Close the foot of a driverless truck's body, between its bumper and upper covers, without blinding the safety scanners. Take x from the centre, y forward from the fork heel and z from the floor; both sides are alike.

The body's outline runs along x = 400 from y = 65, turns an 80 mm corner, then slants 11 degrees to a front at y = 458, easing in at x = 193 with a 600 mm radius. Upper covers begin at z = 225; the bumper's top is z = 60. A 58 mm scanner head at x = 383, y = 403 rises to z = 123 and scans level at z = 80. An 8 mm LED strip behind an opal cover, 26 mm high, wraps each corner at z = 180; the cover runs from y = 165 to x = 270. M6 frame threads lie at y = 160 and 290, z = 112. Boots and pallets knock it. A 20 mm square steel tube with a 1.5 mm wall is welded behind the top edge, centred at z = 224, across the front from x = -330 to 330. 200 a year.

The scanners set the lower edge. At z = 85 it stays 5 mm above their beam along the sides and most of the front. Only in the middle, within 82 mm of the centre, does it drop to z = 61, just above the bumper.

At each corner a notch opens for the scanner head: 170 mm wide at the foot, 100 mm at the top, and up to z = 130, which is 7 mm over the head. Above it a 12 mm slot lets the 8 mm LED strip shine into its cover. The slot stops 8 mm short of the cover's ends, so the cover has sheet all round to be bonded to.

One piece of 2 mm DC01 runs round the whole front. It is laser-cut flat with all its openings, then the corners and the bow are rolled. A single piece avoids seams at the corners, where knocks land. Across the front the sheet alone is too weak: a 300 N push in the middle of 660 mm bends its 162 mm height to about 460 MPa, and DC01 yields at 280 MPa at most. The welded tube carries the same push at about 85 MPa, so the skirt must not be fitted without it. The top edge at z = 223 leaves a 2 mm seam, and two 6.6 mm holes on each side take the screws.

CAD program (build123d, mm):

```python
"""Skirt."""

import math
from build123d import *

MAST_Y, MAST_TOP = 130, 1330
BODY_X = 400
FRONT_Y = 458
COVER_T = 2
COVER_Y0 = 65
BOW_X, BOW_R, BOW_ANGLE, CORNER_R = 193, 600, 11, 80
SKIRT_LOW, SKIRT_TOP, TONGUE_X = 85, 223, 90
HOOD_ROOF, HOOD_FOOT, HOOD_Z, HOOD_REACH = 50, 85, 130, 110  # over each scanner: half widths, height, and reach from the centre of the body's corner
SKIRT_SCREWS = [(160, 112), (290, 112)]
CORNER_LIGHT = (165, 270, 180, 26)  # from y on the side, to x on the front, height of the middle, width
BUMPER_X = 445
BUMPER_Y = 485
BUMPER_Z = 40
BUMPER_H = 40
BUMPER_TOP = BUMPER_Z + BUMPER_H / 2
CLEAR = {3: 3.4, 4: 4.5, 5: 5.5, 6: 6.6, 8: 9, 10: 11, 12: 13.5}
SIDES = (1, -1)
X, Y, Z = Vector(1, 0, 0), Vector(0, 1, 0), Vector(0, 0, 1)
UP = (Align.CENTER, Align.CENTER, Align.MIN)
CUT = Mode.SUBTRACT


def tan(degrees):
    return math.tan(math.radians(degrees))


def facing(at, way):
    """A place whose z points along way, and whose x is level."""
    way = Vector(way).normalized()
    return Location(Plane(at, x_dir=X if abs(way.X) < 1e-9 else Z.cross(way), z_dir=way))


def both_sides(half):
    """An outline that is symmetric about x = 0, from its corners on the +x side."""
    return [*half, *[(-c[0], *c[1:]) for c in reversed(half)]]


def outline(corners):
    """A sketch through corners (x, y) or (x, y, radius)."""
    points = [c[:2] for c in corners]
    if sum(a[0] * b[1] - a[1] * b[0] for a, b in zip(points, points[1:] + points[:1])) < 0:
        points.reverse()
    with BuildSketch() as sketch:
        Polygon(*points, align=None)
        for x, y, radius in (c for c in corners if len(c) == 3):
            fillet(sketch.vertices().sort_by_distance((x, y, 0))[0], radius)
    return sketch.sketch


def beside(path, distance):
    """The path of corners that runs at a distance to the left of this one."""
    points, moved = [Vector(*c[:2]) for c in path], []
    for k, corner in enumerate(path):
        before = (points[max(k, 1)] - points[max(k, 1) - 1]).normalized()
        after = (points[min(k + 1, len(path) - 1)] - points[min(k + 1, len(path) - 1) - 1]).normalized()
        at = points[k] + Z.cross(before + after) * (distance / (1 + before.dot(after)))
        moved.append((at.X, at.Y, *[r - math.copysign(1, before.cross(after).Z) * distance for r in corner[2:]]))
    return moved


def folded(path, thickness):
    """The section of a bent sheet: one face runs along the path, the other to its left."""
    return outline([*path, *reversed(beside(path, thickness))])


def face_line(path):
    """The path as lines and bends."""
    edges = folded(path, 1).edges()
    start = Vector(*path[0][:2])
    line = [e for e in edges if abs(e.length - 1) > 1e-6]
    return min(Wire.combine(line), key=lambda wire: wire.distance_to(start))


def prism(sketch, plane, start, end, mode=Mode.ADD):
    """The sketch on the plane, drawn out between two distances along the plane's normal."""
    extrude(plane.offset(start).from_local_coords(sketch), amount=end - start, dir=plane.z_dir, mode=mode)


FRONT = Plane((0, 0, 0), x_dir=X, z_dir=-Y)  # sketches in x, z; distances run toward -y
SIDE = Plane.YZ  # sketches in y, z; distances run along x


def rods(diameter, places, way, length, mode=Mode.ADD):
    with Locations(*[facing(at, way) for at in places]):
        Cylinder(diameter / 2, length, align=UP, mode=mode)


def holes(diameter, places, way, depth):
    rods(diameter, places, way, depth, CUT)


CORNER_Y = FRONT_Y - (BODY_X - BOW_X) * tan(BOW_ANGLE)
PLAN = [(BODY_X, CORNER_Y, CORNER_R), (BOW_X, FRONT_Y, BOW_R)]  # the body's outline from the side round to the front
CORNER_TURN = 90 - BOW_ANGLE
CORNERS = [Location((s * (BODY_X - CORNER_R), CORNER_Y - CORNER_R * tan(CORNER_TURN / 2), 0), (0, 0, s * (CORNER_TURN / 2 - 90))) for s in SIDES]  # y points out of the corner
HOOD_PATH = both_sides([(-HOOD_FOOT, SKIRT_LOW), (-HOOD_ROOF, HOOD_Z, COVER_T)])


def skin(path, thickness, keep, openings):
    """Sheet that stands on the path, trimmed on its outer face, so that its edges are square to it."""
    wall = Shell.extrude(face_line(path), Z * MAST_TOP * 1.1)
    faces = [f for face in wall.faces() if (kept := face & keep) for f in Compound(kept.faces()).cut(*openings).faces()]
    sheet = Shell(faces)
    middle = max(faces, key=lambda f: f.area)
    outward = middle.normal_at().dot(middle.center() - Vector(0, MAST_Y, middle.center().Z)) > 0
    return Solid.thicken(sheet, -thickness if outward else thickness)


def corner_band(shorter, width):
    """The room that a corner light takes, from the side round to the front."""
    from_y, to_x, z, _ = CORNER_LIGHT
    with BuildPart() as band:
        prism(outline([(from_y + shorter, z - width / 2, width / 2 - 1), (BUMPER_Y, z - width / 2), (BUMPER_Y, z + width / 2), (from_y + shorter, z + width / 2, width / 2 - 1)]), SIDE, -BUMPER_X, BUMPER_X)
        x0, x1 = to_x + shorter, BUMPER_X
        prism(outline([(x0, z - width / 2, width / 2 - 1), (x1, z - width / 2), (x1, z + width / 2), (x0, z + width / 2, width / 2 - 1)]), FRONT, -BUMPER_Y, 0, Mode.INTERSECT)
    return band.part


with BuildPart() as height:
    low_edge = [(TONGUE_X - 8, BUMPER_TOP + 1), (TONGUE_X + 8, SKIRT_LOW), (BUMPER_X, SKIRT_LOW), (BUMPER_X, SKIRT_TOP)]
    prism(outline(both_sides(low_edge)), FRONT, -BUMPER_Y, 0)
with BuildPart() as notches:  # the corner scanners look out here
    for at in CORNERS:
        prism(outline(HOOD_PATH), Plane(at * FRONT.location), -HOOD_REACH, 0)
slot = corner_band(8, 12)
with BuildPart() as skirt:
    add(skin(both_sides([(BODY_X, COVER_Y0), *PLAN]), COVER_T, height.part, [*notches.solids(), slot, slot.mirror(Plane.YZ)]))
    for s in SIDES:
        holes(CLEAR[6], [(s * BODY_X, y, z) for y, z in SKIRT_SCREWS], -s * X, COVER_T)

result = skirt.part
```
